- Catches pieces of broken wafer before they reach a probe and the drain.
- It lies loose in a well of a drain box, and is lifted out by hand for cleaning.
- Well, in plan: x = -106.65 to 71.65, y = -59.65 to -3.
- Support: a ledge at each end, 8 mm wide, top at one level. Nothing supports it between them.
- A hose ends over the well near x = -75, so the screen has to come out slantwise, right-hand end first.
- A flat upright handle, 3 mm thick with a tenon 20 wide and 3 long, is to stay on it for good, with one face at x = 63, in the middle of the well's width. The handle is polypropylene.
- Flow: 7 l/min of deionized water, with no more than a few millimetres standing on top.
- Needed: 300 a year.

Polypropylene suits deionized water and lets the handle be welded on, so the screen is made of it, 3 mm thick. That carries its own weight and some splinters over the 162 mm between the ledges. It is laser-cut, which makes 85 holes and the outline in one go without a tool.

The outline is 177.3 × 55.65 mm, 0.5 mm clear of the well all round, with 3 mm corners so that it doesn't catch when drawn out at a slant.

The holes are 4 mm on a 9 mm pitch, 17 by 5. Their 1,070 mm² pass 7 l/min at 0.11 m/s, which takes about 2 mm of head; half blocked, it takes about 7. All of them lie clear of the ledges. A slot of 3.2 × 20.2 mm takes the handle's tenon flush with the underside, so the screen still lies flat.

The model, in CadQuery:

```python
"""Screen."""

import cadquery as cq

DADO_PLAY = 0.1
BOX_X = (-113, 78)
BOX_Y = (-66, 74)
BOX_T = 6.35
WEIR_Y = -3
SCREEN_T = 3
GRIP_X = 63
GRIP_TENON = 20


def grown(span, by):
    return span[0] - by, span[1] + by


BOX_IN_X = grown(BOX_X, -BOX_T)
BOX_IN_Y = grown(BOX_Y, -BOX_T)
SCREEN_Y = (BOX_IN_Y[0] + 0.5, WEIR_Y - 0.5)
GRIP_Y = sum(SCREEN_Y) / 2

xs = grown(BOX_IN_X, -0.5)
middle = (sum(xs) / 2, GRIP_Y, 0)

plate = (
    cq.Workplane("XY", origin=middle)
    .box(xs[1] - xs[0], SCREEN_Y[1] - SCREEN_Y[0], SCREEN_T, centered=(True, True, False))
    .edges("|Z")
    .fillet(3)
)
holes = cq.Workplane("XY", origin=middle).rarray(9, 9, 17, 5).circle(4 / 2).extrude(SCREEN_T)
slot = (
    cq.Workplane("XY", origin=(GRIP_X + SCREEN_T / 2, GRIP_Y, 0))
    .rect(SCREEN_T + 2 * DADO_PLAY, GRIP_TENON + 2 * DADO_PLAY)
    .extrude(SCREEN_T)
)

result = plate.cut(holes).cut(slot)
```
